- Brings the light of two small lamps on a circuit board to two holes in a front panel.
- Datum: the board's front face, and the midpoint between the holes.
- Holes: 1.5 mm across, 3.7 mm either side of the middle. The panel's sloping back comes as near as 6.0 mm to the board; its front is about 8.1 mm away at the holes.
- Lamps: straight behind the holes. Keep the first 1.2 mm in front of the board free for them.
- Room: the panel goes on from above with the guide already in it, through a notch that reaches 5.3 mm either side and 1.3 mm below the holes' line.
- It carries no load but must stay in through drops.
- 200,000 a year.

Two loose pins would be tiny and easy to lose, so one clear polycarbonate moulding joins both with a bar. The bar is 1.3 mm thick and 2.2 mm high, and stays inside the notch.

Each pin is 2 mm across, so it catches more of the lamp's light than the hole is wide. It steps down to a 1.56 mm tip, which presses into the 1.5 mm hole and holds the guide without glue. The shoulder, 4.7 mm from the rear end, meets the panel's back and sets the depth. The 1.7 mm tip then ends just under the outer surface, where fingers don't rub it. A bevel on the tip leads it in.

The rear ends stand 1.3 mm in front of the board, close to the lamps but clear of them. The pin ends are polished in the mould, since light enters and leaves there. The gate is at the end of the bar, away from both.

The part in CadQuery (millimetres):

```python
"""Light guide. Its tips are pressed into the panel's holes up to their shoulders; the board's lamps stand close behind it.
z runs forward from the rear ends, which stand 1.3 mm in front of the board's face."""

import cadquery as cq

LIGHT_X = 3.7
LIGHT_D = 1.5
GUIDE_ROD = 2
GUIDE_BAR = 1.3
GUIDE_BAR_T = 1.3
GUIDE_BAR_H = 2.2
GUIDE_SHOULDER = 4.7
GUIDE_L = 6.4


def turned(*points):
    """A solid of revolution about z from (radius, height) corners."""
    return cq.Workplane("XZ").polyline(points).close().revolve(360, (0, 0), (0, 1))


rod, tip = GUIDE_ROD / 2, LIGHT_D / 2 + 0.03
light = turned((0, 0), (rod, 0), (rod, GUIDE_SHOULDER), (tip, GUIDE_SHOULDER), (tip, GUIDE_L - 0.3), (tip - 0.2, GUIDE_L), (0, GUIDE_L))

guide = (
    cq.Workplane("XY")
    .workplane(offset=GUIDE_BAR)
    .slot2D(2 * LIGHT_X + GUIDE_BAR_H, GUIDE_BAR_H)
    .extrude(GUIDE_BAR_T)
    .union(light.translate((-LIGHT_X, 0, 0)))
    .union(light.translate((LIGHT_X, 0, 0)))
)

result = guide
```
